At each end of a servo motor's rotor, a plate has to hold the magnets endways, anchor the bandage wound over them, and offer metal that can be drilled away for balance.

Measured from the end of the core:
- Shaft seat 24 mm, pressed. The front plate fills the 17 mm up to a 28 mm shaft collar.
- The magnets' outside is 46.4 mm. The bandage, 0.3 mm of resin-bound glass tape, continues over the plate.
- A steel ring, 43.92 mm in bore and 46.4 mm outside, is shrunk over the bandage's edge. It grips from 3.5 to 8 mm, and its lip reaches 1 mm further, with a 40 mm bore.
- The winding leaves a space 50 mm in diameter.

6000 rpm, up to 130 °C. Allow for drilling at least 20 g mm out of each end. 6,000 a year.

The plate almost touches the magnets' ends, so it must not be magnetic, or it would short their flux. I turn it from 6061-T6 bar.

Aluminium grows more than the steel shaft: 11e-6 x 24 x 110 = 0.03 mm at 130 °C. The bore is therefore 0.06 mm under the seat, and half of the press is left when hot.

Outside, a 1 mm land continues the magnets' 46.4 mm. A cone then leads the bandage down to a 43.4 mm seat. The bandage's 0.3 mm on each side makes that 44.0 mm, so the ring grips by 0.08 mm and stays level with the magnets.

Behind the ring, a bare hub of 39 mm, 9 mm long, is there to be drilled. One radial hole of 6 mm, 5.5 mm deep, removes 0.42 g at radius 16.8, or 7 g mm. Up to five holes side by side cover the 20 g mm and leave 2 mm of wall to the bore. They must be cut with a flat-ended cutter: the point of a common 6 mm drill would run 1.8 mm deeper and leave only 0.2 mm.

CAD program (FreeCAD, mm):

```python
"""End plate."""

import FreeCAD as App
import Part
from FreeCAD import Vector

LEAD_IN = 0.5
CORE_D = 40
CORE_SEAT_D = 24
PLATE_PRESS = 0.06
MAGNET_T = 3.2
MAGNET_D = CORE_D + 2 * MAGNET_T
END_PLATE_RIM_L, END_PLATE_LAND, END_PLATE_CONE, END_PLATE_SEAT_D = 8, 1, 3, 43.4
BALANCE_D, BALANCE_L = 39, 9  # a bare hub on each end plate, which is drilled to balance the rotor
END_PLATE_L = END_PLATE_RIM_L + BALANCE_L


def section(points):
    """Half a section through a round piece, from (diameter, z) corners."""
    corners = [Vector(d / 2, 0, z) for d, z in points]
    return Part.Face(Part.makePolygon(corners + corners[:1]))


END_PLATE_BORE = CORE_SEAT_D - PLATE_PRESS
END_PLATE_OUTSIDE = [(MAGNET_D, 0), (MAGNET_D, END_PLATE_LAND), (END_PLATE_SEAT_D, END_PLATE_CONE), (END_PLATE_SEAT_D, END_PLATE_RIM_L - LEAD_IN),
                     (END_PLATE_SEAT_D - 2 * LEAD_IN, END_PLATE_RIM_L), (BALANCE_D, END_PLATE_RIM_L), (BALANCE_D, END_PLATE_L - LEAD_IN), (BALANCE_D - 2 * LEAD_IN, END_PLATE_L)]
END_PLATE_INSIDE = [(END_PLATE_BORE + 2 * LEAD_IN, END_PLATE_L), (END_PLATE_BORE, END_PLATE_L - LEAD_IN), (END_PLATE_BORE, LEAD_IN), (END_PLATE_BORE + 2 * LEAD_IN, 0)]

plate = section(END_PLATE_OUTSIDE + END_PLATE_INSIDE).revolve(Vector(0, 0, 0), Vector(0, 0, 1), 360)

result = plate
Part.show(result)
```
